Blunt front closure of an underwater vehicle's dry hull, 220 mm outside, at 3.0 MPa in sea water. Stations run aft from the tip; 60 a year.

- Hull: 205.9 mm spigot with O-rings, from 145, then a 208.6 mm land under the screws, from 171.5 to the seam at 183. Ten M5 countersunk screws at 175, every 36° from 18°; 4 mm pin on top at 177. It must lever off.
- Two windows 65 mm either side of the axis: discs 54 × 15 on a 42 mm aperture, 53 × 2 O-ring. Retainers 69.6 × 5, six M3 on a 61 mm circle. They must sit back from knocks.
- Optics bracket inside: M4 at 32 mm to port, 22 down, and 32 to starboard, 22 up.
- Test plug, 59 mm above the axis: M12, 22 mm head, 15 × 2 O-ring.
- Sonar underneath at 104: M24 × 1.5 neck, 36 mm flat seat.

The windows set the depth of the front wall. A recess to station 26, 5 mm of retainer, 15 mm of window and a 6 mm lip add up to 52 mm. Pressure on a window shears that lip at 3.0 × π × 27² / (2π × 27 × 6) = 6.8 MPa, so 6 mm is ample.

It is turned from 6061-T6 bar, then ports, plug pocket and sonar seat are milled. The outside is a crown of 300 mm radius on a 40 mm knuckle. Each recess flares at 18°. A 40 mm pocket inside thins the middle to 16 mm and saves 0.12 kg.

Each window's O-ring lies in a groove in the bore's wall, so the window stays a plain disc. Round the sonar the side wall is 11 mm, which leaves 9 mm of thread below its seat.

The rear mouth opens at 20° over the hull's O-rings. It has a slot for the pin and two notches for levers.

The model, in FreeCAD:

```python
"""Nose."""

import math

import FreeCAD as App
import Part
from FreeCAD import Vector


class Drilling:
    def __init__(self, d, depth, tap=0, tap_depth=0, sink=0, seat=0, seat_depth=0):
        self.d, self.depth = d, depth
        self.tap, self.tap_depth = tap, tap_depth
        self.sink = sink
        self.seat, self.seat_depth = seat, seat_depth


PITCH = {3: 0.5, 4: 0.7, 5: 0.8, 6: 1.0, 10: 1.5, 12: 1.75}
CLEAR = {3: 3.4, 4: 4.5, 5: 5.5, 6: 6.6}
FLAT_HEAD = {3: 6.72, 4: 8.96, 5: 11.2}
DRILL_POINT = 0.3  # height of a 118 degree point, in diameters
OVERCUT = 1  # a cutter starts this far above the mouth of its hole
EDGE_BREAK = 0.3  # drawn on the outer edge at the seam; the milled rims of ports and plug pocket are drawn sharp, but are broken as much, as a hand meets them

X_AXIS, Y_AXIS, Z_AXIS = Vector(1, 0, 0), Vector(0, 1, 0), Vector(0, 0, 1)


def tapped(size, length):
    """A thread for a screw that reaches `length` below the mouth."""
    pitch = PITCH[size]
    return Drilling(size - pitch, round(length + 3.1 * pitch, 1), size, round(length + 1.55 * pitch, 2))


def tapped_through(size, wall, pitch=None, **more):
    pitch = pitch or PITCH[size]
    return Drilling(size - pitch, round(wall + 3.8 * pitch, 1), size, round(wall + 2.2 * pitch, 1), **more)


def clearance(size, wall, **more):
    return Drilling(CLEAR[size], wall + 1, **more)


def countersunk(size, wall):
    return clearance(size, wall, sink=FLAT_HEAD[size])


def shift(x, y, z):
    return App.Placement(Vector(x, y, z), App.Rotation())


def turn(axis, angle):
    return App.Placement(Vector(0, 0, 0), App.Rotation(axis, angle))


def radial(angle, y, r):
    """A place round the y axis, its z pointing outward."""
    return turn(Y_AXIS, angle) * shift(0, y, r)


def fore(x, y, z):
    return shift(x, y, z) * turn(X_AXIS, 90)


def aft(x, y, z):
    return shift(x, y, z) * turn(X_AXIS, -90)


def sunk(places, depth):
    return [place * shift(0, 0, -depth) for place in places]


def evenly(count, first=0):
    return [first + 360 * k / count for k in range(count)]


SIDES = (1, -1)
HULL_R = 110
BORE_R = 103  # 206 H8; the 7 mm wall is rated to 300 m
MOUTH_R, MOUTH_L = BORE_R + 1.4, 4  # 20 degree lead-in, which opens 0.6 clear of a seated O-ring
LAND_L = 11.5
NOSE_SEAM = 183
LONG_SPIGOT = 38
FORE_TIP = NOSE_SEAM - LONG_SPIGOT
JOINT_ANGLES, JOINT_EDGE = evenly(10, 18), 8
NOSE_SCREWS = [radial(a, NOSE_SEAM - JOINT_EDGE, HULL_R) for a in JOINT_ANGLES]
JOINT_CLEAR = countersunk(5, HULL_R - BORE_R)
CLOCK_EDGE = 6
CLOCK_SLOT_W = 4.2
PRY_W, PRY_L = 16, 2.5  # notches above and below, where two levers draw a joint off its O-rings


def mouth(end):
    return [(BORE_R, end - MOUTH_L), (MOUTH_R, end)]


def rear_edge(r, y):
    return [(r, y - EDGE_BREAK), (r - EDGE_BREAK, y)]


def screwed_mouth(end):
    return [*mouth(end - LAND_L - 1.2), (MOUTH_R, end - 0.5), (MOUTH_R + 0.5, end)]


CROWN_R, KNUCKLE_R = 300, 40
CROWN_ANGLE = math.asin((HULL_R - KNUCKLE_R) / (CROWN_R - KNUCKLE_R))
KNUCKLE_END = CROWN_R - (CROWN_R - KNUCKLE_R) * math.cos(CROWN_ANGLE)
NOSE_OUTER = [(0, 0), (CROWN_R * math.sin(CROWN_ANGLE), CROWN_R * (1 - math.cos(CROWN_ANGLE)), -CROWN_R), (HULL_R, KNUCKLE_END, -KNUCKLE_R), *rear_edge(HULL_R, NOSE_SEAM)]
NOSE_WALL, NOSE_BORE_R, NOSE_COVE = 52, 99, 6
NOSE_POCKET_R, NOSE_POCKET = 20, 16
NOSE_INNER = [(0, NOSE_POCKET), (NOSE_POCKET_R, NOSE_POCKET), (NOSE_POCKET_R, NOSE_WALL), (NOSE_BORE_R - NOSE_COVE, NOSE_WALL), (NOSE_BORE_R, NOSE_WALL + NOSE_COVE, -NOSE_COVE),
              (NOSE_BORE_R, FORE_TIP - 18), (BORE_R, FORE_TIP - 14), *screwed_mouth(NOSE_SEAM)]
PORT_X, PORT_FLOOR, PORT_R, PORT_FLARE = 65, 26, 35.5, 18
RETAINER_T = 5
RETAINER_PCR = 30.5
WINDOW_R, WINDOW_T, APERTURE_R, WINDOW_MOUTH = 27, 15, 21, 0.5
RETAINER_SEAT = PORT_FLOOR + RETAINER_T
WINDOW_SEAT = RETAINER_SEAT + WINDOW_T
GLAND_R, GLAND_W, GLAND_END = WINDOW_R + 1.4, 2.7, WINDOW_SEAT - 2.3  # the O-ring lies in the bore's wall, behind the retainer's screws
PORT_PROFILE = [(0, -1), (PORT_R + (PORT_FLOOR + 1) * math.tan(math.radians(PORT_FLARE)), -1), (PORT_R, PORT_FLOOR), (PORT_R, RETAINER_SEAT), (WINDOW_R + WINDOW_MOUTH, RETAINER_SEAT),
                (WINDOW_R, RETAINER_SEAT + WINDOW_MOUTH), (WINDOW_R, GLAND_END - GLAND_W), (GLAND_R, GLAND_END - GLAND_W), (GLAND_R, GLAND_END), (WINDOW_R, GLAND_END),
                (WINDOW_R, WINDOW_SEAT), (APERTURE_R, WINDOW_SEAT), (APERTURE_R, NOSE_WALL + 1), (0, NOSE_WALL + 1)]
RETAINERS = [fore(side * PORT_X, RETAINER_SEAT, 0) for side in SIDES]
RETAINER_HOLES = [turn(Z_AXIS, a) * shift(RETAINER_PCR, 0, RETAINER_T) for a in evenly(6)]
RETAINER_SCREWS = [ring * hole for ring in RETAINERS for hole in RETAINER_HOLES]
PLUG_Z = 59
PLUG_SEAT = 13
PLUG_THREAD = 12
PLUG_POCKET_R = 12.5
PLUG_GROOVE, PLUG_RING_DEPTH = (7.5, 10.2), 1.5  # the sea presses the O-ring on the inner wall
PLUG_AT = fore(0, PLUG_SEAT, PLUG_Z)
PLUG_HOLE = tapped_through(PLUG_THREAD, NOSE_WALL - PLUG_SEAT)
SONAR_Y = 104
SONAR_SEAT = radial(180, SONAR_Y, HULL_R)
SONAR_HOLE = tapped_through(24, HULL_R - NOSE_BORE_R + 1, pitch=1.5, seat=36, seat_depth=2)  # M24 x 1.5 neck
BRACKET_T = 5
BRACKET_HOLES = [shift(side * 32, side * 22, BRACKET_T) for side in SIDES]
BRACKET_AT = aft(0, NOSE_WALL, 0)


def outline(points, up=Y_AXIS):
    """A closed face through points; a point with a third number is reached by an arc."""
    edges = []
    for a, b in zip(points, [*points[1:], points[0]]):
        start, end = X_AXIS * a[0] + up * a[1], X_AXIS * b[0] + up * b[1]
        if len(b) > 2:
            dx, dy, r = b[0] - a[0], b[1] - a[1], b[2]
            chord = math.hypot(dx, dy)
            rise = r - math.copysign(math.sqrt(r ** 2 - chord ** 2 / 4), r)
            middle = (start + end) * 0.5 + (X_AXIS * -dy + up * dx) * (rise / chord)
            edges.append(Part.Arc(start, middle, end).toShape())
        else:
            edges.append(Part.LineSegment(start, end).toShape())
    return Part.Face(Part.Wire(edges))


def backward(points):
    """The same path from its other end."""
    return [points[-1][:2], *((*a[:2], -b[2]) if len(b) > 2 else a[:2] for a, b in zip(points[-2::-1], points[::-1]))]


def turned(points, axis=Y_AXIS):
    """A solid of revolution, its faces pointing outward."""
    solid = outline(points, axis).revolve(Vector(0, 0, 0), axis, 360)
    if solid.Volume < 0:
        solid.reverse()
    return solid


def cutter(hole):
    """The room that a hole takes, from its mouth toward -z."""
    r = hole.d / 2
    steps = [(hole.seat / 2, hole.seat_depth), (hole.tap / 2, hole.tap_depth), (r, hole.depth)]
    steps = [step for step in steps if step[0]]
    points, top = ([(hole.sink / 2 + OVERCUT, OVERCUT)], hole.sink / 2 - r) if hole.sink else ([], -OVERCUT)
    for radius, depth in steps:
        points += [(radius, -top), (radius, -depth)]
        top = depth
    return turned([(0, OVERCUT), *points, (0, -hole.depth - DRILL_POINT * hole.d)], Z_AXIS)


def drill(piece, *patterns):
    """Cuts each (hole, places) out of the piece."""
    for hole, places in patterns:
        room = cutter(hole)
        piece = piece.cut([room.transformed(place.toMatrix()) for place in places])
    return piece


def slot(a, b, width):
    """A face with round ends, centred on a and b."""
    along = (b - a).normalize() * (width / 2)
    across = Vector(-along.y, along.x, 0)
    return Part.Face(Part.Wire([
        Part.LineSegment(a - across, b - across).toShape(),
        Part.Arc(b - across, b + along, b + across).toShape(),
        Part.LineSegment(b + across, a + across).toShape(),
        Part.Arc(a + across, a - along, a - across).toShape(),
    ]))


def cut_notches(piece, end):
    """The two pry notches and the clock pin's slot in a rim."""
    reach = HULL_R + 1
    x = PRY_W / 2 - PRY_L
    pry = slot(Vector(-x, end, -reach), Vector(x, end, -reach), 2 * PRY_L)
    piece = piece.cut(pry.extrude(Vector(0, 0, 2 * reach)))
    y = CLOCK_EDGE + 0.5
    clock = slot(Vector(0, end - y, 0), Vector(0, end + y, 0), CLOCK_SLOT_W)
    return piece.cut(clock.extrude(Vector(0, 0, reach)))


NOSE_HOLES = [(JOINT_CLEAR, NOSE_SCREWS), (tapped(3, 6), sunk(RETAINER_SCREWS, RETAINER_T)), (PLUG_HOLE, [PLUG_AT]),
              (tapped(4, 7), sunk([BRACKET_AT * hole for hole in BRACKET_HOLES], BRACKET_T))]

port = turned(PORT_PROFILE)
ports = [port.transformed((turn(Y_AXIS, a) * shift(PORT_X, 0, 0)).toMatrix()) for a in evenly(2)]

nose = turned(NOSE_OUTER + backward(NOSE_INNER))
nose = nose.transformed(turn(Y_AXIS, -88).toMatrix())  # the seam edges of the turned faces run into a pry notch
nose = nose.cut(ports)

nose = nose.cut(Part.makeCylinder(PLUG_POCKET_R, PLUG_SEAT, Vector(0, 0, PLUG_Z), Y_AXIS))
groove_in, groove_out = [Part.makeCylinder(r, PLUG_RING_DEPTH, Vector(0, PLUG_SEAT, PLUG_Z), Y_AXIS) for r in PLUG_GROOVE]
nose = nose.cut(groove_out.cut(groove_in))

nose = cut_notches(nose, NOSE_SEAM)
nose = drill(nose, *NOSE_HOLES, (SONAR_HOLE, [SONAR_SEAT]))

result = nose
Part.show(result)
```
